- Carries one end of a robot's wrist pin in the wrist box, and clamps the bearings on the pin.
- Datum: the outer face of the box's cheek, distances inward.
- Cheek: bore 60 mm, from 0 to 30 mm.
- Seal: lip on 60 mm diameter, between 36 and 44 mm.
- Bearing 30210: its inner ring's face is at 49.75 mm. From there outward to 45 mm only 57 mm diameter clears the cage.
- Pin: 50 mm to m5, drawn at 50.015 mm, ending at 12 mm, with an M12 thread in its end.
- Load: about 7.3 kN across the pivot at this end, swinging back and forth.
- Nothing may stand out past the cheek.
- One per robot, 60 a year.

The sleeve is a cup drawn onto the pin by one M12 screw. Its 10 mm floor ends 2 mm short of the pin, so the screw's pull goes through the sleeve's rim into the bearing's inner ring and not into the pin's end. The screw is countersunk and stays inside the cheek.

Outside it measures 59.96 mm, which slides into the 60 mm cheek bore and also serves as the seal's track. 7.3 kN on 60 x 30 mm is about 4 MPa there. The last 4.75 mm step down to 57 mm, so the rim touches the inner ring and misses the cage.

A seal wears a groove in soft steel, so the part is turned from 42CrMo4 and hardened, and the outside and the bore are ground. The bore has 0.04 mm of play on the pin, so that it goes on by hand.

The part in OpenSCAD (millimetres):

```openscad
// Wrist sleeve. The cheek's outer face is at z = -100, and z rises inward along the pin.

$fn = 96;
eps = 0.01;

CLEAR = 13.5;  // clearance hole for M12
SUNK_HEAD = 2.24;  // ISO 10642 head over thread

// Bearing 30210
bore = 50;
width = 21.75;
cone = 20;
abutment = 57;  // the largest shoulder that clears the cage at the cone's small end

seal = 60;  // shaft diameter
SPIGOT = 3;
CAGE_ROOM = 4;
SLIP = 0.04;
face = -55;  // z of the machined face

WRIST_HALF = 100;
SLEEVE_END = 10;
GRIP = 0.015;  // bearing seats are m5

far = -WRIST_HALF;
stack_end = face + SPIGOT;  // z of the pair's far end
step = stack_end + width - cone;  // z of the outer face of the inner ring
clear = stack_end + 1 - CAGE_ROOM;

screw = 12;
sink = SUNK_HEAD * screw;

// Countersunk clearance hole, drilled upward from z = 0
module clearance(depth) {
    r = CLEAR / 2;
    rotate_extrude()
        polygon([
            [0, -1], [sink / 2, -1], [sink / 2, 0],
            [r, sink / 2 - r], [r, depth], [0, depth]
        ]);
}

module end_sleeve() {
    r = (bore + GRIP + SLIP) / 2;
    land = (seal - SLIP) / 2;
    shoulder = abutment / 2;
    land_chamfer = 1;
    step_chamfer = 0.5;

    difference() {
        rotate_extrude()
            polygon([
                [0, far],
                [land - land_chamfer, far],
                [land, far + land_chamfer],
                // From the seal's land, under the cage to the inner ring's small end
                [land, clear - land_chamfer],
                [land - land_chamfer, clear],
                [shoulder, clear],
                [shoulder, step - step_chamfer],
                [shoulder - step_chamfer, step],
                // Bore
                [r + step_chamfer, step],
                [r, step - step_chamfer],
                [r, far + SLEEVE_END],
                [0, far + SLEEVE_END]
            ]);
        translate([0, 0, far])
            clearance(SLEEVE_END + 1);
    }
}

end_sleeve();
```
